The front of a small stabilised camera head is closed by this part, which holds a glass and a germanium window before two lenses. All sizes are from the head's centre. The lens axes lie 9.4 mm above and below it, and the 11 mm lens barrels end 0.3 mm behind the part. Each window is 12 mm across and 0.8 mm thick. The head offers a recess 29.8 mm wide, 37.8 mm high and 1.4 mm deep, with 8.9 mm corner radii and a 1 mm ledge all round. The part must come off for work on the cameras. It bears no load apart from wind and touch, and every gram has to be turned by the camera's motors. 300 a year, outdoors in dry weather.

It is a light closing piece, so I print it in PA12 and let the recess set its outline: 29.6 x 37.6 mm, with 0.1 mm of play all round, and 1.4 mm thick so that it lies flush. Its rim rests on the ledge, where double-sided tape can hold it and still be peeled off.

Each window sits from the front in a 12.6 mm pocket, on a ledge round a 10 mm opening. The plate alone is too thin to hold a 0.8 mm window below its surface over a sound ledge. I therefore add a bezel round each one, 14.4 mm across and 0.5 mm high. The ledge keeps 0.8 mm of material, and the window ends 0.3 mm below the bezel's edge, so the bezel touches first if the head is laid on its face.

Shallow crescents flank the windows.

The part in CadQuery (millimetres):

```python
"""Face plate. Its back lies on z = 0, 18.6 in front of the head's centre; z points forward, out of the head, and y points up."""

import math
import cadquery as cq

FACE_W = 29.6
FACE_H = 37.6
FACE_R = 8.8
FACE_T = 1.4
LENS_Z = 9.4
WINDOW_D = 12
WINDOW_T = 0.8
BEZEL_H = 0.5
WINDOWS = [(0, LENS_Z), (0, -LENS_Z)]


def polar(r, angle):
    return r * math.cos(math.radians(angle)), r * math.sin(math.radians(angle))


def fan_shape(plane, r0, r1, start, end):
    """A flat ring sector."""
    middle = (start + end) / 2
    return (
        plane.moveTo(*polar(r0, start))
        .lineTo(*polar(r1, start))
        .threePointArc(polar(r1, middle), polar(r1, end))
        .lineTo(*polar(r0, end))
        .threePointArc(polar(r0, middle), polar(r0, start))
        .close()
    )


face = (
    cq.Workplane("XY")
    .rect(FACE_W, FACE_H)
    .extrude(FACE_T)
    .edges("|Z")
    .fillet(FACE_R)
    # a bezel round each window
    .faces(">Z")
    .workplane(origin=(0, 0, 0))
    .pushPoints(WINDOWS)
    .circle(WINDOW_D / 2 + 1.2)
    .extrude(BEZEL_H)
    .faces(">Z")
    .workplane(origin=(0, 0, 0))
    .pushPoints(WINDOWS)
    .cboreHole(WINDOW_D - 2, WINDOW_D + 0.6, BEZEL_H + WINDOW_T - 0.2)
)

# a crescent on each side of each window
for x, y in WINDOWS:
    for middle in (0, 180):
        plane = cq.Workplane("XY", origin=(x, y, FACE_T))
        face = face.cut(fan_shape(plane, 9, 10.6, middle - 30, middle + 30).extrude(-0.5))

result = face
```
